This is the last pinion of a servo's gear train, and the most heavily loaded. Heights are in millimetres above its lower running face.

1. It turns freely on a fixed, hardened pin of 1.99 mm diameter, between running faces at 0 and 6.55.
2. It drives a steel gear of 41 teeth, module 0.4, 20°, profile shift -0.4, which lies from -0.35 to 3.55. Centre distance: 10.8 mm. Output torque at stall: 0.98 N m, both ways.
3. It carries a separate wheel, 2.5 mm thick, whose teeth must lie between 3.6 and 6.55. The wheel brings 0.35 N m and must never slip.
4. It is greased and sealed in.
5. We need 30,000 a year.

A centre distance of 10.8 mm at module 0.4 means 54 teeth in all, so this pinion has 13. That few would be undercut at 20°, hence a shift of +0.4. The tips are shortened by a tenth of the module to keep a land.

At stall the flanks press with 127 N over 3.5 mm, about 1,400 MPa, so I choose 16MnCr5, case hardened on the working teeth.

The teeth are hobbed through the whole 6.4 mm, since a hob couldn't run out against a wheel. The upper 2.5 mm is turned down to 5.6 mm, which leaves short teeth that key into a matching hole in the wheel. The 3.9 mm below keeps its full tooth height.

The bore is reamed to 2.01 mm, as the pressed-on wheel and the quench both close it a little. Under the tooth roots 1.25 mm of steel is left.

The part in CadQuery (millimetres):

```python
"""Third pinion."""

import math
import cadquery as cq

PRESSURE_ANGLE, TIP_CUT = 20, 0.1  # in modules, off the pinions' tips
PINION_3 = (0.4, 13, 0.4, 0.02)  # module, teeth, shift, backlash: what comes off each tooth
STUB_3 = (5.6, 2.5)  # diameter and length of the pinion's stub teeth in its wheel's broached hole
PINION_3_L = 6.4
TOOTH_CHAMFER, LEAD_IN = 0.1, 0.15
PINION_BORE = 2.01  # reamed over size, as the pressed-on wheel closes it a little, and so does the quench


def polar(radius, degrees):
    return radius * math.cos(math.radians(degrees)), radius * math.sin(math.radians(degrees))


def tip_d(gear):
    """Outside diameter. The small pinions' tips are shortened, so that they keep a land."""
    module, teeth, shift, _ = gear
    return module * (teeth + 2 + 2 * shift - (2 * TIP_CUT if teeth < 17 else 0))


def tooth_gaps(gear, length):
    """All the gaps of an involute gear; the first lies on +x."""
    module, teeth, shift, backlash = gear
    angle = math.radians(PRESSURE_ANGLE)
    pitch_r = module * teeth / 2
    base_r, root_r, outer_r = pitch_r * math.cos(angle), pitch_r + module * (shift - 1.25), tip_d(gear) / 2 + 0.03
    gap = module * (math.pi / 2 - 2 * shift * math.tan(angle)) + backlash

    def on_flank(r):
        roll = math.acos(min(base_r / r, 1))
        return polar(r, math.degrees(gap / 2 / pitch_r + math.tan(roll) - roll - math.tan(angle) + angle))

    start_r = max(base_r, root_r + 0.25 * module)
    flank = [on_flank(start_r + (outer_r - start_r) * (k / 4) ** 1.5) for k in range(5)]
    other_flank = [(x, -y) for x, y in reversed(flank)]
    root = on_flank(root_r)[1] - 0.15 * module
    one = (
        cq.Workplane("XY")
        .moveTo(root_r, -root)
        .lineTo(root_r, root)
        .lineTo(*flank[0])
        .spline(flank[1:], includeCurrent=True)
        .lineTo(outer_r + 0.1, 0)
        .lineTo(*other_flank[0])
        .spline(other_flank[1:], includeCurrent=True)
        .close()
        .extrude(length)
        .val()
    )
    return cq.Workplane("XY").polarArray(0, 0, 360, teeth).eachpoint(lambda loc: one.moved(loc))


def pinion_profile(gear, length, joint):
    """The turned blank's outside as (radius, z); its stub is at the top."""
    stub_d, stub_length = joint
    tip, stub, step, c = tip_d(gear) / 2, stub_d / 2, length - stub_length, 2 * TOOTH_CHAMFER
    return [(tip, 0), (tip, step), (stub, step), (stub, length - c), (stub - c, length)]


gear = PINION_3
length = PINION_3_L
joint = STUB_3

bore = PINION_BORE / 2
blank = (
    cq.Workplane("XZ")
    .polyline([(bore, 0), *pinion_profile(gear, length, joint), (bore + LEAD_IN, length), (bore, length - LEAD_IN)])
    .close()
    .revolve(360, (0, 0), (0, 1))
)

result = blank.cut(tooth_gaps(gear, length))
```
